Twenty thousand servo motors a year need this shaft, which carries the magnet core and drives the load at 3,000 rpm with 27 N m peaks, 690 N across at 35 mm before the mounting face and 200 N along. Rearward from that face: the customer's hub fits a 1:10 taper from 16 mm, between −18 and −46, with an M10 × 1.25 thread to −58 and a 5 × 6.5 Woodruff key at −31; a lip seal for 24 mm runs from −4.5 to 1.5; a 25 × 52 × 15 bearing starts at 5.5 and locates the shaft both ways; the core, 30 mm in bore, lies from 29 to 145 between 3 mm discs; a floating 20 × 47 × 14 bearing starts at 149; and an encoder coupling offers a 3.95 mm slot, 3 mm deep, from 168.4.

Bending is worst in the neck before the seal. It is 16 mm across down to −13, where 690 N × 22 mm gives 15 N m, or 38 MPa. Peak torque adds 34 MPa of shear. 42CrMo4 carries that easily, turned from bar and ground at the fits.

A 9 mm radius leads from the neck to the 24 mm seal land. Left alone, it would meet the land at 56°, in a sharp edge that can cut the seal's lip as it slides on from the front. So that edge is rounded by 1 mm and polished. The round ends at −5, 0.5 mm before the seal. The land is smaller than the 25 mm journal, so the front bearing passes over it without scoring it. A 33 mm collar behind that bearing takes outward pull. A circlip in a 23.9 mm groove in front takes inward push.

Journals are ground to k5, about 25.01 and 20.01 mm, for a light press. The core seat is 30.06 mm, a 0.06 mm press, and ends in a 26 mm shoulder for the rear bearing. From 29 to its rear end it has a straight knurl of 60 teeth, 30.06 mm over the crests, to grip the sheets and the rear disc. A plain seat would hold them by friction alone, and at 130 °C the aluminium disc would keep only 0.02 mm of its press. The narrow crests also bite into the bores, which keeps them from turning. The knurl is rolled, and its crests are then ground to size together with the front disc's plain seat. The front disc has to pass over the knurl, so it goes on at 200 °C, when its bore clears the crests by 0.07 mm.

The tail is 12 mm round with a 4 mm tang. It is 0.05 mm over the coupling's slot, so the encoder has no backlash. It stops 0.7 mm short of the slot's floor, in case the stator stack comes out short and brings the encoder forward. The shaft's own growth, 50 K warmer than the stack, takes only 0.1 mm of that.

The part in build123d (millimetres):

```python
"""Long shaft."""

import math
from build123d import *

class Sizes(dict):
    """A group of named sizes."""

    def __getattr__(self, name):
        return self[name]


ADD, CUT = Mode.ADD, Mode.SUBTRACT
LEAD = 0.5  # lead-in chamfers
END_DISC = 3
CORE_GRIP = 0.06  # interference of the front end disc, and of the rotor sheets and the rear end disc on their knurl
BEARING_GRIP = 0.01
CORE_70 = Sizes(rotor=35, bore=35.8, shoe=37.8, shoe_w=15.6, root=49.5, floor=50.9, tooth=9.5, peg=53.4, rim=55, flat=30.5, magnet=22.5, magnet_edge=1.5,
                seat=30, light_r=22.5, light=7, disc=62, rear_bearing=(20, 47, 14), rear_shoulder=26)
CORE_100 = Sizes(rotor=50, bore=50.8, shoe=53.5, shoe_w=23.3, root=71, floor=73.2, tooth=14, peg=77.5, rim=79.5, flat=44, magnet=32, magnet_edge=2.2,
                 seat=44, light_r=33, light=12, disc=90, rear_bearing=(25, 52, 15), rear_shoulder=31)
CIRCLIPS = {25: Sizes(groove=23.9, t=1.2, back=3, lug=4.4), 30: Sizes(groove=28.6, t=1.5, back=3.9, lug=3.9), 40: Sizes(groove=37.5, t=1.75, back=4.4, lug=6)}
CIRCLIP_PLAY, JOURNAL_NOSE = 0.1, 3
SPRING_ROOM = 2.5
BEARING_WALL = 3.5
STUB, TANG, TANG_H = 12, 4, 3
COUPLING = Sizes(d=14, front=-0.6, length=7.2, slot=3.95, moulded_slot=3.4, jaws=7.6, play=0.7)  # greased with PFPE, tight on both tangs also when hot; the play takes up the stack's length
SHELL_18 = Sizes(flange=35, pitch=27, thread=28.6, back=25, panel=26, pins=4, pin=2.4, pin_r=6)
SHELL_22 = Sizes(flange=41, pitch=31.8, thread=34.9, back=31, panel=32, pins=4, pin=3.6, pin_r=7.5)
EYE = Sizes(y=86, d=19, thread=8, depth=17, spot=24, pad=15, front=(-48.5, 22), rear=(52, 30))  # for M8 eyebolts to DIN 580 or JIS B 1168, at x and z
FRAME_130 = Sizes(size=130, body=129.6, corner=165, plate=7, pad=19.4, pad_z=12, scallop=18.2, circle=145, hole=9, pilot=110, pilot_h=5,
                  front=29, rear=41, wall=4, tie_r=63.5, tie=5, tie_seat=6, tie_thread=13, bar=6.35, socket=6.4, core=CORE_70, cover=67, cover_z=-4.5, bearing_z=5.5,
                  bearing=(25, 52, 15), shoulder=2.5, collar=33, seal=(24, 36, 6), cover_ring=None, keep=3, keep_r=30, retainer=(46, 70, 3), encoder=24,
                  shell=SHELL_18, power_z=20, power_y=69.5, box=0, rim=6, cap=38, eye=None)
FRAME_174 = Sizes(size=174, body=173.4, corner=227, plate=7.5, pad=23, pad_z=15, scallop=0, circle=200, hole=13.5, pilot=114.3, pilot_h=3.2,
                  front=40, rear=48, wall=5, tie_r=85.5, tie=6, tie_seat=7, tie_thread=15.5, bar=7.938, socket=8, core=CORE_100, cover=89, cover_z=3, bearing_z=14,
                  bearing=(40, 80, 18), shoulder=3, collar=48, seal=(40, 55, 7), cover_ring=(64, 0.8), keep=4, keep_r=44, retainer=(70, 100, 3), encoder=31,
                  shell=SHELL_22, power_z=26, power_y=85.6, box=15, box_w=41.8, rim=8, cap=34, eye=EYE)
TAPER = Sizes(big=16, small=13.2, start=18, end=46, tip=58, flare=9, edge=1, thread=10, pitch=1.25, relief=2.5, relief_d=8.2)
KEY = Sizes(w=5, seat=4.97, d=16, h=6.5, depth=4.5, z=31)  # tight in its seat (P9)
CENTRE = 3  # centre holes
KNURL = Sizes(teeth=60, side=1.09)  # straight; each groove is the corner of a square, 0.77 deep, and the crests are 0.07 wide
SHORT = Sizes(name="short", frame=FRAME_130, core=CORE_70, at=(-138, -116, 65), turn=8.5, start=29, stack=58, row=29, straight=None, nut=True, tie_length=90, label_z=9)
LONG = Sizes(name="long", frame=FRAME_130, core=CORE_70, at=(-177, 351, 224), turn=9, start=29, stack=116, row=29, straight=None, nut=False, tie_length=150, label_z=9)
LARGE = Sizes(name="large", frame=FRAME_174, core=CORE_100, at=(-268, 222, 87), turn=3, start=40, stack=76, row=38, straight=(35, 79, 0), nut=False, tie_length=120, label_z=22)
FRAMELESS = (SHORT, LONG, LARGE)


def tan(degrees):
    return math.tan(math.radians(degrees))


def rear_face(m):
    """Where the rear bracket bears: on the stack, or on the frame."""
    return m.start + m.stack if m in FRAMELESS else m.frame.front + m.frame.frame


def encoder_face(m):
    return rear_face(m) + m.frame.encoder


def rear_bearing_z(m):
    return encoder_face(m) - BEARING_WALL - SPRING_ROOM - m.core.rear_bearing[2]


def turned(profile, mode=ADD):
    """Revolves a closed profile of (r, z), or (r, z, radius) where an arc leads to the point."""
    with BuildSketch(Plane.XZ) as section:
        with BuildLine():
            for a, b in zip(profile, profile[1:] + profile[:1]):
                RadiusArc(a[:2], b[:2], b[2]) if len(b) > 2 else Line(a[:2], b[:2])
        make_face()
    add(Solid.revolve(section.sketch.face(), 360, Axis.Z), mode=mode)


def seal_z(m):
    return m.frame.cover_z if m in FRAMELESS else m.frame.face


def journal_radius(bearing):
    return (bearing[0] + BEARING_GRIP) / 2


def land_radius(f):
    """The lip seal's land, over which the front bearing slips."""
    return min(f.seal[0], f.bearing[0] - 0.1) / 2


def shaft_front(m):
    """The profile from the tip to the collar, as (r, z) or (r, z, radius)."""
    f = m.frame
    journal, shoulder, land, collar = journal_radius(f.bearing), f.bearing_z + f.bearing[2], land_radius(f), f.collar / 2
    if m.straight:
        d, tip, step = m.straight
        end = [(d / 2 - 1, -tip), (d / 2, 1 - tip), (d / 2, -step - 0.6), (d / 2 + 0.6, -step, 0.6), (land - 1, -step), (land, 1.7 - step)]
    else:
        t, foot = TAPER, seal_z(m) - 1
        rise = land - t.big / 2
        neck = foot - round(math.sqrt(rise * (2 * t.flare - rise)), 2)
        # a polished round between the flare and the land spares the seal's lip; from the flare's centre to the round's:
        across, share = t.flare - rise + t.edge, t.flare / (t.flare + t.edge)
        along = math.sqrt((t.flare + t.edge) ** 2 - across ** 2)
        end = [(t.thread / 2 - 1, -t.tip), (t.thread / 2, 1 - t.tip), (t.thread / 2, -t.end - t.relief - 0.9), (t.relief_d / 2, -t.end - t.relief), (t.relief_d / 2, -t.end),
               (t.small / 2, -t.end), (t.big / 2, -t.start), (t.big / 2, neck),
               (t.big / 2 + t.flare - share * across, neck + share * along, t.flare), (land, neck + along, -t.edge)]
    return end + [(land, f.bearing_z - JOURNAL_NOSE - 1), (journal, f.bearing_z - JOURNAL_NOSE), (journal, shoulder), (collar, shoulder), (collar, m.start - END_DISC)]


def shaft_rear(m):
    """The profile from the collar to the tang."""
    seat, journal, shoulder = (m.core.seat + CORE_GRIP) / 2, journal_radius(m.core.rear_bearing), m.core.rear_shoulder / 2
    core_end, z = m.start + m.stack + END_DISC + 0.5, rear_bearing_z(m)
    past, end = z + m.core.rear_bearing[2] + 1, encoder_face(m) + COUPLING.front + TANG_H - COUPLING.play
    return [(seat, m.start - END_DISC), (seat, core_end - LEAD), (seat - LEAD, core_end), (shoulder, core_end), (shoulder, z), (journal, z), (journal, past - 1),
            (journal - LEAD, past), (STUB / 2, past), (STUB / 2, end - LEAD), (STUB / 2 - LEAD, end)]


def tang_cut(z0, z1, turn=0):
    with Locations(Rot(0, 0, turn)):
        with Locations(*[(0, way * (TANG / 2 + STUB / 2), (z0 + z1) / 2) for way in (-1, 1)]):
            Box(2 * STUB, STUB, abs(z1 - z0), mode=CUT)


def key_place():
    """Centre of the Woodruff key's circle, on the -x side of the taper."""
    surface = TAPER.big / 2 - (KEY.z - TAPER.start) / 20
    return Pos(-(surface - KEY.depth + KEY.d / 2), 0, -KEY.z) * Rot(90, 0, 0)


def circlip_groove(f):
    """Diameter, front flank and rear flank."""
    clip = CIRCLIPS[f.bearing[0]]
    return clip.groove, f.bearing_z - clip.t, f.bearing_z + CIRCLIP_PLAY


m = LONG

profile = shaft_front(m) + shaft_rear(m)
tip, end = profile[0][1], profile[-1][1]
with BuildPart() as part:
    turned([(0, tip)] + profile + [(0, end)])
    groove, z0, z1 = circlip_groove(m.frame)
    turned([(groove / 2, z0), (m.frame.collar / 2, z0), (m.frame.collar / 2, z1), (groove / 2, z1)], CUT)
    tang_cut(end - TANG_H, end)
    for z, way in ((tip, 1), (end, -1)):
        turned([(0, z), (CENTRE / 2, z), (0, z + way * CENTRE / 2 / tan(30))], CUT)
    if not m.straight:
        with Locations(key_place()):
            Cylinder(KEY.d / 2, KEY.seat, mode=CUT)
    with BuildSketch(Plane.XY.offset(m.start)):  # the knurl under the sheets and the rear disc; it runs out at the seat's end
        with PolarLocations((m.core.seat + CORE_GRIP) / 2, KNURL.teeth):
            Rectangle(KNURL.side, KNURL.side, rotation=45)
    extrude(amount=m.stack + END_DISC + 1, mode=CUT)

result = part.part
```
